Heat-shrink sleeves 40 and 60 mm long and up to 4 mm thick are shrunk over fibre joints in a small oven, and this part holds the sleeve and passes it the heat. Below it a flat ceramic heater, 63 x 7 mm and 32 W, is sprung upward and regulated at 200 °C. Above it two lips of the housing, 5.4 mm apart, stop it 3.1 mm above the heater's face. The housing leaves it 64.3 x 7.5 mm in plan, and the fibre runs 2.5 mm above the heater. Heating starts from cold for most joints. One goes into each of 3,000 ovens a year.

Little mass and good conduction matter most here, because each joint waits for the part to warm up. Aluminium 5052-H32, 0.61 mm thick, gives a channel of 1.2 g. Heating it by 180 K takes 1.2 x 0.9 x 180 = 190 J, about 6 s of the heater's power.

It is a laser-cut strip formed into a U. The inside is 6 mm wide, which takes a 4 mm sleeve, and 63.5 mm long for the 60 mm one. The floor lies 1.9 mm below the fibre, so that a sleeve of nearly 4 mm rests in line with it.

The flat bottom lies on the heater. The two edges, 3.1 mm above it, bear under the housing's lips, so the heater's springs clamp the trough without any fastener.

From cold to 200 °C the length grows by 63.5 x 23e-6 x 180 = 0.26 mm. The housing leaves 0.8 mm, so 0.54 mm remains, well over the 0.1 mm by which laser cutting may miss the length. A 64 mm trough would keep only 0.04 mm, and one on the long side could jam between the housing's ends while the housing is still cool.

The model, in CadQuery:

```python
"""Trough. z = 0 is the fibre's line; the heater's face is at z = -2.5."""

import cadquery as cq

TROUGH_L, TROUGH_W, TROUGH_DEEP, TROUGH_T, TROUGH_RIM = 63.5, 6, 2.5, 0.61, 0.6  # a 60 mm sleeve lies on its floor, in line with the fibre; the length leaves room to grow when hot

height = TROUGH_DEEP + TROUGH_RIM

channel = (
    cq.Workplane("XY", origin=(0, 0, TROUGH_T - TROUGH_DEEP))
    .box(TROUGH_L, TROUGH_W, height - TROUGH_T, centered=(True, True, False))
    .edges("|X and <Z")
    .fillet(TROUGH_T)
)

trough = (
    cq.Workplane("XY", origin=(0, 0, -TROUGH_DEEP))
    .box(TROUGH_L, TROUGH_W + 2 * TROUGH_T, height, centered=(True, True, False))
    .edges("|X and <Z")
    .fillet(2 * TROUGH_T)
    .cut(channel)
)

result = trough
```
